This part holds a hub motor's standing stator on its axle against 9 N m; 10,000 are needed a year. Measured along the axle from the stack's middle, the stack runs from -13 to 13 mm, with a 41.1 mm bore and one inward tab, 3 mm wide and 0.85 mm high; the axle offers a 17.03 mm press seat between a circlip at -7 and a collar at 4, and a key 5 mm wide and 10 mm long with round ends, which stands 2 mm proud on the tab's side. At the negative end a coil former of 43.6 mm bore surrounds the part, and an encoder holder and board, 36.6 mm across, seat at -7 with three M2 screws on a 29.6 mm circle, the first on the key's side; wires must pass through to them from the positive end, where winding ends also cross inside the stack's bore and wire joints stand round the axle.

The part is a hub and a rim joined by three spokes, with open windows between them for the wires. A380 die casting forms these cheaply; rim, bore and board seat are then turned, the keyway broached and the screw holes tapped.

The rim is 41 mm across, with a 43 mm stop, 1.5 mm thick, that sets the stack and clears the former by 0.3 mm all round. The rim ends at 10 mm, so winding ends can lie on it inside the stack. A groove 3.1 mm wide and 0.9 mm deep takes the tab.

The key's straight flank bears on 5 × 2 mm. 9 N m at 9.5 mm is 950 N, or 95 MPa, which A380 bears. The keyway would leave 1.2 mm or less of the 24 mm hub, so a pad out to 27 mm backs it.

The spokes are 10 mm wide and 5 mm thick, enough thread for M2. A 36.8 mm bore centres holder and board.

The part in CadQuery (millimetres):

```python
"""Stator carrier."""

from math import asin, cos, pi, radians, sin, tan
import cadquery as cq

LEAD_IN = 0.4
SEAT_D = 17
KEY_W = 5
KEYWAY_DEPTH = 2.3
STATOR_BORE = 41
SHEET_T = 0.5
SHEETS = 52
TAB_W = 3
TAB_H = 0.8
TAB_PLAY = 0.1
HUB_Z, HUB_OD = (-7, 4), 24
RIM_Z, RIM_ID, STOP_D, STOP_T = 10, 35.6, 43, 1.5
SPOKES, SPOKE_W, SPOKE_Z = 3, 10, -2
BACKING_D = 27  # a pad on the hub backs the keyway
WINDOW_OD, WINDOW_R, WINDOW_DRAFT, CARRIER_DRAFT = 35.2, 1.5, 1.5, 3
HOLDER_SEAT_D = 36.8
CARRIER_STOCK, CARRIER_GRIP = 0.4, 4.5  # cast on for machining, and on the stop for the first chucking
M2 = 2
M2_CIRCLE = 29.6
STACK_L = SHEETS * SHEET_T
STOP_Z = -STACK_L / 2 - STOP_T


def slope(degrees):
    return tan(radians(degrees))


def window_sketch():
    """The window between two spokes, centred on +x."""
    ro, ri = WINDOW_OD / 2, HUB_OD / 2
    ao, ai = (pi / SPOKES - asin(SPOKE_W / 2 / r) for r in (ro, ri))
    outer_low, outer_high = (ro * cos(ao), -ro * sin(ao)), (ro * cos(ao), ro * sin(ao))
    inner_low, inner_high = (ri * cos(ai), -ri * sin(ai)), (ri * cos(ai), ri * sin(ai))
    return (
        cq.Sketch()
        .arc(outer_low, (ro, 0), outer_high)
        .segment(outer_high, inner_high)
        .arc(inner_high, (ri, 0), inner_low)
        .segment(inner_low, outer_low)
        .assemble()
        .vertices()
        .fillet(WINDOW_R)
    )


def carrier_casting():
    """The carrier as it leaves the die, which parts behind the stop outside and at the spokes' face inside."""
    s, draft = CARRIER_STOCK, slope(CARRIER_DRAFT)
    grip, parting, top, floor, hub = STOP_Z - CARRIER_GRIP, s - STACK_L / 2, RIM_Z + s, HUB_Z[0] - s, HUB_Z[1] + s
    room, rim, stop = HOLDER_SEAT_D / 2 - s - 0.1, STATOR_BORE / 2 + s - 0.1, STOP_D / 2 + s
    cup_corner, hub_root = (RIM_ID / 2, SPOKE_Z), (HUB_OD / 2, SPOKE_Z)
    casting = (
        cq.Workplane("XZ")
        .polyline([
            (stop - (parting - grip) * draft / 2, grip), (stop, parting),
            (rim + (top - parting) * slope(1), parting), (rim, top),
            (RIM_ID / 2 + (top - SPOKE_Z) * draft, top), cup_corner, hub_root,
            (HUB_OD / 2 - (hub - SPOKE_Z) * draft, hub), (SEAT_D / 2 - 2 * s, hub),
            (SEAT_D / 2 - s + 0.1, floor), (room, floor), (room + (floor - grip) * slope(2), grip),
        ])
        .close()
        .revolve(360, (0, 0, 0), (0, 1, 0))
    )
    window = (
        cq.Workplane("XY", origin=(0, 0, floor))
        .placeSketch(window_sketch())
        .extrude(SPOKE_Z + 0.5 - floor, taper=WINDOW_DRAFT)
    )
    for i in range(SPOKES):
        casting = casting.cut(window.rotate((0, 0, 0), (0, 0, 1), i * 360 / SPOKES))

    backing_r, half_w = BACKING_D / 2, SPOKE_W / 2
    backing_x = -((backing_r**2 - half_w**2) ** 0.5)
    backing = (
        cq.Workplane("XY", origin=(0, 0, SPOKE_Z))
        .moveTo(-SEAT_D / 2, -half_w)
        .lineTo(-SEAT_D / 2, half_w)
        .lineTo(backing_x, half_w)
        .threePointArc((-backing_r, 0), (backing_x, -half_w))
        .close()
        .extrude(hub - SPOKE_Z, taper=WINDOW_DRAFT)
    )
    return casting.union(backing)


rim, seat, bore, c = STATOR_BORE / 2, HOLDER_SEAT_D / 2, SEAT_D / 2, LEAD_IN

# what the lathe leaves of the casting
turned = (
    cq.Workplane("XZ")
    .polyline([
        (seat + c, STOP_Z), (STOP_D / 2, STOP_Z), (STOP_D / 2, -STACK_L / 2), (rim, -STACK_L / 2),
        (rim, RIM_Z - c), (rim - c, RIM_Z), (BACKING_D / 2 + 1, RIM_Z), (BACKING_D / 2 + 1, HUB_Z[1]),
        (bore + c, HUB_Z[1]), (bore, HUB_Z[1] - c), (bore, HUB_Z[0]), (seat, HUB_Z[0]), (seat, STOP_Z + c),
    ])
    .close()
    .revolve(360, (0, 0, 0), (0, 1, 0))
)
keyway = cq.Workplane("XY").box(KEY_W, KEY_W, 2 * STACK_L).translate((-bore - KEYWAY_DEPTH + KEY_W / 2, 0, 0))
tab_slot = (
    cq.Workplane("XY")
    .box(KEY_W, TAB_W + TAB_PLAY, 2 * STACK_L)
    .translate((TAB_H + TAB_PLAY - rim - KEY_W / 2, 0, 0))
)
screw_holes = (
    cq.Workplane("XY")
    .polarArray(M2_CIRCLE / 2, 180, 360, SPOKES)
    .circle(M2 / 2)
    .extrude(STACK_L, both=True)
)

carrier = carrier_casting().intersect(turned).cut(keyway).cut(tab_slot).cut(screw_holes)

result = carrier
```
